The calf of a patient lies in this part for hours while a machine bends the knee. It hangs between two parallel 20 mm tubes, 260 mm apart between axes, on two 25 mm straps that pass under it. The straps are centred 140 and 278 mm from the knee axis and carry hook-and-loop, and staff peel the part off them for cleaning.

Available length is 110 to 350 mm from the knee. Keep at least 10 mm from the tubes at each side, and no more than 60 mm below their axes. Calves of all sizes should rest in it without a hard edge. Load: 90 N. It meets skin, sweat and disinfectant. 600 a year, and there is little money for tools.

The straps do the carrying, so this part only has to spread 90 N and keep its shape. A plain trough will do, and because it curves one way only, sheet can be draped hot over a simple form. That avoids a mould.

I use 4 mm coloured ABS, which is smooth, wipes clean and needs no paint. The trough has an outside radius of 128 mm and runs 54° up each side. That makes it 207 mm wide, which leaves about 16 mm to each tube, and shallow enough for thin and thick calves alike. It hangs 50 mm below the tubes' axes.

The length is 223 mm, from 118 to 341 mm from the knee, so both straps lie fully under it. The four corners are rounded to 16 mm, so that no point digs into the leg. The calf also lies across the edges of the sheet at both ends, and left square those would be just the hard edge that it must not meet. So the edge on the leg's side is rounded to a 2 mm radius all the way round, half the sheet's thickness. That is routed while the sheet is still flat. There are no holes or slots; hook tape on the underside holds the straps.

The part in CadQuery (millimetres):

```python
"""Calf support. A trough about x, which runs toward the knee from the foot end, 341 mm from the knee axis.
The origin lies on the trough's own axis, 78 mm above the tubes' axes; z is up."""

import math
import cadquery as cq


def sin(angle):
    return math.sin(math.radians(angle))


def cos(angle):
    return math.cos(math.radians(angle))


PAD_R = 128
PAD_T = 4
PAD_ANGLE = 54
PAD_CORNER = 16
PAD_EDGE = 2  # on the leg's side
CALF_PAD = (118, 341)

length = CALF_PAD[1] - CALF_PAD[0]
inner = PAD_R - PAD_T

pad = (
    cq.Workplane("YZ")
    .moveTo(-PAD_R * sin(PAD_ANGLE), -PAD_R * cos(PAD_ANGLE))
    .threePointArc((0, -PAD_R), (PAD_R * sin(PAD_ANGLE), -PAD_R * cos(PAD_ANGLE)))
    .lineTo(inner * sin(PAD_ANGLE), -inner * cos(PAD_ANGLE))
    .threePointArc((0, -inner), (-inner * sin(PAD_ANGLE), -inner * cos(PAD_ANGLE)))
    .close()
    .extrude(length)
)
pad = pad.edges().filter(lambda e: abs(e.Length() - PAD_T) < 0.01).fillet(PAD_CORNER)
# the leg lies on the second largest face; the largest is the underside
pad = pad.faces().sort(lambda f: f.Area())[-2].edges().fillet(PAD_EDGE)

result = pad
```
